A battery box has a 1.9 mm aluminium top with two large openings, and between them only a strip 200 mm wide spans the 660 mm from front wall to rear wall; this part stiffens the strip from below so that a person can lean on its middle with 300 N. It is bonded to the flat underside, centred on the box, where screw heads, wall flanges and a fan leave a space 116 mm wide, 600 mm long and 60 mm deep. The inside of the box is dry, and 20 are needed a year.

Leaning puts 300 × 660 / 4 = 49,500 N mm on the strip. Alone, at 200 × 1.9 mm, it would see about 410 MPa and yield. It needs depth, not more thickness.

I fold a channel from the same 1.9 mm 5052-H32 sheet: 80 mm wide, 22 mm deep and 590 mm long, laser-cut, with two bends. Its web goes against the panel and gives the adhesive a flat 72 mm wide; the legs point down. Even without the panel's help its second moment is about 8,800 mm⁴. That gives 98 MPa at the legs' edges, half the sheet's yield strength, and a sag of about 3 mm.

The ends stop 35 mm short of the walls' outer faces, clear of flanges and fan. There the moment has fallen to a tenth. Bonding needs no screws through the top, so no new leaks.

CAD program (build123d, mm):

```python
"""Top rib. Bonded under the top panel, between the hatches"""

from build123d import *

SKIN = 1.9
TOP_RIB = (80, 590, 22)
DOWN = (0, 0, -1)


def block(x, y, z, radius=0, mode=Mode.ADD):
    """A block between the limits x, y and z, its upright edges rounded."""
    with BuildSketch(Plane.XY.offset(z[0])) as plan:
        with Locations((sum(x) / 2, sum(y) / 2)):
            RectangleRounded(x[1] - x[0], y[1] - y[0], radius) if radius else Rectangle(x[1] - x[0], y[1] - y[0])
    extrude(plan.sketch, z[1] - z[0], mode=mode)


def about(size):
    return -size / 2, size / 2


def flange(middle, length, out, up, leg, t):
    """A square bend, inside radius t, on the outside corner line through middle: the sheet runs out, then up."""
    plane = Plane(origin=middle, x_dir=out, z_dir=Vector(out).cross(Vector(up)))
    with BuildSketch(plane) as section:
        with BuildLine():
            RadiusArc((-2 * t, 0), (0, 2 * t), -2 * t)
            Polyline((0, 2 * t), (0, leg), (-t, leg), (-t, 2 * t))
            RadiusArc((-t, 2 * t), (-2 * t, t), t)
            Line((-2 * t, t), (-2 * t, 0))
        make_face()
    extrude(section.sketch, length / 2, both=True)


width, length, depth = TOP_RIB
with BuildPart() as rib:
    block(about(width - 4 * SKIN), about(length), (-SKIN, 0))
    for s in (-1, 1):
        flange((s * width / 2, 0, 0), length, (s, 0, 0), DOWN, depth, SKIN)

result = rib.part
```
